Design the lower fitting of a glass line insulator: a ball that hangs in the next unit's socket, joined to an end buried in mortar inside the glass.

Take heights from the ball's end. The ball follows IEC 60120 size 20: 39.4 to 41 mm across, 18.1 to 19.5 high, with a 27 mm seat radius, on a 19.7 to 21 mm shank. These limits include any coating. The glass bore opens at 57 and ends at 137 in a flat 31 mm wide. Thread crests narrow it to 42 mm from 80 upward. Mortar fills it from 68. A soft 3 mm pad lies between the pin and the bore's end, and may be squeezed to half.

The pull is 80 kN in test and 160 kN at failure, and should press the mortar outward against the glass. Outdoors for thirty years, 500,000 a year.

At 160 kN a 20.2 mm shank, 320 mm², carries 500 MPa. That calls for a quenched and tempered steel; 42CrMo4 yields at 750 or more in this thickness. Drop forging gives the ball and the buried end without turning a 41 mm bar down to half its width. Hot-dip zinc protects it.

The ball is 40.1 mm across and 19.2 high, including a raised 0.3 mm disc on its end, so zinc still fits inside the limits. A 3.5 mm radius joins it to the shank.

The buried end widens from 20.2 to 35 mm over 25 mm, a cone that wedges the mortar outward. At 35 mm it leaves 3.5 mm of mortar to the thread crests. A 20 mm radius leads from shank to cone.

The dies part through the axis, so the top end slopes 5° to either side of a ridge. The ridge stands 1.4 mm into the pad and leaves 1.6 of it.

The model, in CadQuery:

```python
"""Pin.

Heights run from the ball's end, without its raised disc. Only BORE_TOP and PIN_Z run from the glass's rim, 14 above that end.
"""

from math import radians, tan
import cadquery as cq

BORE_R, BORE_TOP, BORE_CORNER = 22.5, 123, 7
SHANK_D, BALL_H, BALL_SEAT_R, BALL_END_R, BALL_EDGE_R, NECK_R = 20.2, 18.9, 27, 60, 5.7, 3.5
MARK_R, MARK_H, MARK_EDGE = 12, 0.3, 0.8  # the raised disc on the ball's end; with its zinc it lies inside the 19.5 gauge
PIN_Z = -14
CONE_D, CONE_H, CONE_LAND, END_DRAFT = 35, 25, 4, 5
PAD_D, PAD_T = 2 * (BORE_R - BORE_CORNER), 3  # cork that gives to the pin's drafted end and cushions it on the glass
PIN_L = BORE_TOP - PAD_T - PIN_Z


def outline(corners):
    """A face through corners (x, y), rounded where they are (x, y, radius)."""
    points = [c[:2] for c in corners]
    face = cq.Sketch().polygon(points + points[:1])
    for x, y, radius in (c for c in corners if len(c) == 3):
        face = face.reset().vertices(cq.selectors.NearestToPointSelector((x, y, 0))).fillet(radius)
    return face.reset()


def mark_section():
    # A whole disc, since a ring's hollow would catch in the dies, which part sideways
    return (
        cq.Sketch()
        .push([(0, BALL_END_R - MARK_H)]).circle(BALL_END_R).reset()
        .push([(MARK_R / 2, 0)]).rect(MARK_R, BALL_H, mode="i").reset()
        .vertices(">X").fillet(MARK_EDGE).reset()
    )


shank, cone, draft = SHANK_D / 2, CONE_D / 2, tan(radians(END_DRAFT))
ridge = PIN_L + PAD_D / 2 * draft

section = (
    cq.Sketch()
    .push([(0, BALL_END_R)]).circle(BALL_END_R).reset()
    .push([(0, BALL_H - BALL_SEAT_R)]).circle(BALL_SEAT_R, mode="i").reset()
    .push([(BALL_SEAT_R, 0)]).rect(2 * BALL_SEAT_R, 4 * BALL_SEAT_R, mode="i").reset()
    .vertices(">X").fillet(BALL_EDGE_R).reset()
    .face(mark_section())
    .face(outline([(0, BALL_H / 2), (shank, BALL_H / 2), (shank, PIN_L - CONE_LAND - CONE_H, 20),
                   (cone, PIN_L - CONE_LAND, 4), (cone, ridge + 1), (0, ridge + 1)]))
    .clean()
    .vertices(cq.selectors.NearestToPointSelector((shank, BALL_H, 0))).fillet(NECK_R).reset()
)
pin = cq.Workplane("YZ").placeSketch(section).revolve(360, (0, 0, 0), (0, 1, 0))

# the buried end is drafted from the dies' parting
waste = (
    cq.Workplane("XZ")
    .polyline([(-CONE_D, ridge - CONE_D * draft), (0, ridge), (CONE_D, ridge - CONE_D * draft),
               (CONE_D, ridge + 5), (-CONE_D, ridge + 5)])
    .close()
    .extrude(CONE_D, both=True)
)
pin = pin.cut(waste).edges("%ELLIPSE").fillet(2)

result = pin
```
